- Job: give a setting gauge one flat resting point above an arm of a wafer lift. Three such points carry the gauge.
- Datum: the arm's top face.
- The gauge rests 95 mm above it.
- The arm has a round socket, 9.3 mm across and 8 mm deep.
- An M5 screw comes up through the socket's floor on its axis and reaches 7 mm past the floor.
- The part must be held against turning while that screw is tightened, using a tool from above the arm.
- Load: 10 N down from the gauge, and a side knock of 50 N at the top.
- Dry cleanroom air; no coating that could flake.
- Volume: 1,200 a year.

A spanner must hold the part above the arm, so I use hexagon bar and need no milled flats. The 5/16 inch size is 7.94 mm across flats and 9.17 mm across corners, which just enters the 9.3 mm socket.

Each piece is sawn, faced to 103 mm, chamfered 0.4 mm down its corners at both ends and tapped M5 at the foot. Of that length, 8 mm sits in the socket and 95 mm stands above the arm. The thread is 9 mm deep for a screw that reaches 7 mm.

The weakest place is the foot. The bar has 0.13 mm of play in the socket, so only the screw's clamp on the floor holds it upright, and the chamfer leaves a ring 7.74 mm across round the M5 thread. A 50 N knock at 103 mm gives 5.15 N m over about 37.6 mm³, or 137 MPa, which 303 stainless takes without staying bent. The screw must pull 1.3 kN to keep the bar from tipping; a tightened stainless M5 pulls about 4 kN. 303 machines freely and needs only passivating.

The model, in CadQuery:

```python
"""Rod. Z runs up from its foot on the socket's floor; the arm's top face is at Z = 8."""

import math

import cadquery as cq

PITCH = {2: 0.4, 2.5: 0.45, 3: 0.5, 4: 0.7, 5: 0.8}
TAP_DRILL = {2.5: 2.05, 3: 2.5, 4: 3.3, 5: 4.2}
ROD_AF = 7.938
ROD_H = 95
ROD_BEVEL = 0.5
ROD_SINK = 8
ROD_THREAD = 9


def drilled_depth(size, thread):
    return thread + 2 * PITCH[size]


def turned(profile):
    """Revolves (radius, z) points about Z."""
    return cq.Workplane("XZ").polyline(profile).close().revolve(360, (0, 0, 0), (0, 1, 0))


def hex_ends(af, length, bevel):
    """The turned chamfers of a hexagon's corners, (radius, z)."""
    face, corner = af / 2 - 0.1, 0.6 * af
    return [(face, 0), (corner, bevel), (corner, length - bevel), (face, length)]


rod = (
    cq.Workplane("XY")
    .polygon(6, ROD_AF / math.cos(math.pi / 6))
    .extrude(ROD_H + ROD_SINK)
    .intersect(turned([(0, 0), *hex_ends(ROD_AF, ROD_H + ROD_SINK, ROD_BEVEL), (0, ROD_H + ROD_SINK)]))
    .faces("<Z").workplane(origin=(0, 0, 0))
    .hole(5, ROD_THREAD)
    .faces("<Z").workplane(origin=(0, 0, 0))
    .hole(TAP_DRILL[5], drilled_depth(5, ROD_THREAD))
)

result = rod
```
